Over the loading opening of a machine cabin a member is needed that closes the wall frame at the bottom.

- It fits between two upright 50.8 mm square steel tubes, 2,738.7 mm apart, flush with their outer faces. Its underside is 1,390 mm above the ground.
- Three wall sheets, 22 kg together, are welded to its outer face. Their joints are backed by two short studs that stand on it and end under the rail above.
- A wall section turns below it, with its top edge at 1,358 mm. The gap must stay above 25 mm so that it can't trap fingers.
- A light-sealing brush of 0.8 kg is welded along the underside. Its steel holder is 6 mm high and counts as part of the edge.
- Everything is welded and painted as one wall.
- 20 cabins a year.

The limit is sag: the brush's holder leaves 26 mm of the 32 mm gap, so less than 1 mm may be lost. I use steel box section, 50.8 × 50.8 × 3 mm, the width of the uprights: both outer faces then lie in one plane for the sheets, and the ends can be welded all round.

As a check, let it carry everything alone, without help from the studs. Own weight of 12 kg, sheets, brush and the two studs of 2.5 kg each make about 390 N, taken as spread along it. The sag is 5 × 390 × 2,739³ / (384 × 210,000 × 2.1×10⁵) = about 2.4 mm. That is too much, so it must not work alone: the welded sheets and the two studs tie it to the rail above, and together they form a deep girder that is far stiffer. The gap is still to be measured after welding.

The flat underside gives the brush holder a straight seat over the full length.

It is sawn square to 2,738.7 mm. No hole is needed, because sheets, studs and brush are all welded on.

The model, in build123d:

```python
"""Lintel, drawn upright: its length runs along +Z from the middle of one end. In the wall it lies level."""

import math
from collections import namedtuple
from build123d import *

Holes = namedtuple("Holes", "spots way d depth kind", defaults=["through"])  # through, from behind, countersunk, flush, tapped (fine, through), reamed (jig, through)
Seat = namedtuple("Seat", "at way d depth cored lead", defaults=[0, 0])  # round pocket; cored: the hole that is there; lead: lead-in
Facing = namedtuple("Facing", "at way length width")
RingFace = namedtuple("RingFace", "at way d inner")
Pocket = namedtuple("Pocket", "at way length width depth corner")
Groove = namedtuple("Groove", "at way inner d depth")  # a ring groove in a face
Tube = namedtuple("Tube", "w h wall length holes", defaults=[()])
WAYS = {"+X": Vector(1, 0, 0), "-X": Vector(-1, 0, 0), "+Y": Vector(0, 1, 0), "-Y": Vector(0, -1, 0), "+Z": Vector(0, 0, 1), "-Z": Vector(0, 0, -1)}
PITCH = {3: 0.5, 4: 0.7, 5: 0.8, 6: 1, 8: 1.25, 10: 1.5, 12: 1.75, 16: 2}  # ISO 261 coarse
DRAFT = 1.5  # on sand castings
SKIM = 10  # the face mill clears this much over a faced pad
PORT_PITCH = 1  # oil ports M10 x 1, for plugs to DIN 908
FLUSH_HEAD = 17.92
SINK = 1.5


def facing(at, way):
    """The plane through a point that looks along a way."""
    return Plane(origin=at, x_dir=(0, 1, 0) if "X" in way else (1, 0, 0), z_dir=WAYS[way])


def polar(radius, angle):
    return radius * math.cos(math.radians(angle)), radius * math.sin(math.radians(angle))


CABIN_Y = 4700
BAR = 50.8
SIDE_STUDS = [BAR / 2 + k * (CABIN_Y - BAR) / 5 for k in range(6)]
JAMB = SIDE_STUDS[1] + BAR / 2  # edge of the loading opening
LINTEL = Tube(BAR, BAR, 3, CABIN_Y - 2 * JAMB)


def rod(d, start, end, plane=Plane.XY):
    return Solid.make_cylinder(d / 2, end - start, plane.offset(start))


def revolved(profile, plane=Plane.XY, blend=0):
    """A profile of (radius, height) turned about the plane's normal; blend rounds its corners."""
    with BuildPart() as body:
        with BuildSketch(Plane.XZ) as half:
            Polygon(*profile, align=None)
            if blend:
                fillet(half.vertices().filter_by(lambda corner: corner.X > 0), blend)
        revolve(axis=Axis.Z)
    return plane * body.part.solid()


def hull(circles, grow=0):
    """The face inside a band drawn round circles (x, y, radius), which are listed anticlockwise."""
    rounds = [(Vector(x, y), r + grow) for x, y, r in circles]
    pairs = list(zip(rounds, rounds[1:] + rounds[:1]))
    normals = [math.degrees(math.atan2((b - a).Y, (b - a).X) - math.acos((ra - rb) / (b - a).length)) for (a, ra), (b, rb) in pairs]
    edges = []
    for k, ((a, ra), (b, rb)) in enumerate(pairs):
        before, after = normals[k - 1], normals[k]
        arc = [a + Vector(polar(ra, angle)) for angle in (before, before + (after - before) % 360 / 2, after)]
        edges += [Edge.make_three_point_arc(*arc), Edge.make_line(arc[2], b + Vector(polar(rb, after)))]
    return Face(Wire(edges))


def oblong(x0, x1, y0, y1, r):
    return [(x0 + r, y0 + r, r), (x1 - r, y0 + r, r), (x1 - r, y1 - r, r), (x0 + r, y1 - r, r)]


def drafted(circles, start, end, plane=Plane.XY, draft=DRAFT, blend=0, grow=0):
    """An outline extruded along the plane's normal; it narrows toward its end, whose edge is rounded by blend."""
    with BuildPart() as body:
        extrude(hull(circles, grow), amount=abs(end - start), taper=draft)
        if blend:
            fillet(body.faces().sort_by(Axis.Z)[-1].edges(), blend)
    solid = body.part.solid()
    return plane.offset(start) * (solid if end > start else solid.mirror(Plane.XY))


def drilled_depth(holes):
    """How deep the drill's full diameter goes."""
    return holes.depth + {"tapped": 2 * PITCH.get(holes.d, 0), "reamed": 1, "jig reamed": 0.05}.get(holes.kind, 0)


def thread_pitch(holes):
    return PORT_PITCH if "fine" in holes.kind else PITCH[holes.d] if "tapped" in holes.kind else 0


def drill_size(holes):
    if "reamed" in holes.kind and holes.d > 13:
        return round(math.floor((holes.d - 0.1) * 64 / IN) * IN / 64, 3)
    return round(holes.d - (0.2 if "reamed" in holes.kind else thread_pitch(holes)), 1)


def countersink(holes):
    """The depth of the cone for a rivet nut's head, or for a flush screw's."""
    return {"countersunk": SINK, "flush": (FLUSH_HEAD - holes.d) / 2}.get(holes.kind, 0)


def machine(*cuts):
    """Takes faces, seats, keyways and holes off the piece being built."""
    for cut in cuts:
        if isinstance(cut, Holes):
            r, core, deep = cut.d / 2, drill_size(cut) / 2, drilled_depth(cut)
            tip = [(core, -cut.depth), (core, -deep), (0, -deep - 0.36 * core)] if deep > cut.depth else [(0, -cut.depth)]
            mouth = [(r + sink, 0), (r, -sink)] if (sink := countersink(cut)) else [(r, 0)]
            hole = revolved([(0, 0), *mouth, (r, -cut.depth), *tip])
            add([facing(spot, cut.way) * hole for spot in cut.spots], mode=Mode.SUBTRACT)
            continue
        plane = facing(cut.at, cut.way)
        if isinstance(cut, Seat):
            mouth = [(cut.d / 2 + cut.lead, 0), (cut.d / 2, -cut.lead)] if cut.lead else [(cut.d / 2, 0)]
            tool = revolved([(0, 0), *mouth, (cut.d / 2, -cut.depth), (0, -cut.depth)], plane)
        elif isinstance(cut, RingFace):
            tool = rod(cut.d, 0, SKIM, plane)
        elif isinstance(cut, Groove):
            tool = revolved([(cut.inner / 2, 0), (cut.d / 2, 0), (cut.d / 2, -cut.depth), (cut.inner / 2, -cut.depth)], plane)
        elif isinstance(cut, Pocket):
            tool = drafted(oblong(-cut.width / 2, cut.width / 2, -cut.length / 2, cut.length / 2, cut.corner), -cut.depth, 1, plane, 0)
        elif isinstance(cut, Facing):
            tool = drafted(oblong(-cut.length / 2, cut.length / 2, -cut.width / 2, cut.width / 2, 25), 0, SKIM, plane, 0)
        else:
            ends = [(0, side * (cut.length - cut.width) / 2, cut.width / 2) for side in (-1, 1)]
            tool = drafted(ends, -cut.depth, 1, plane, 0)
        add(tool, mode=Mode.SUBTRACT)


tube = LINTEL

with BuildPart() as length:
    with BuildSketch():
        if tube.wall:
            RectangleRounded(tube.w, tube.h, 2 * tube.wall)
            RectangleRounded(tube.w - 2 * tube.wall, tube.h - 2 * tube.wall, tube.wall, mode=Mode.SUBTRACT)
        else:
            Rectangle(tube.w, tube.h)
    extrude(amount=tube.length)
    machine(*tube.holes)

result = length.part
```
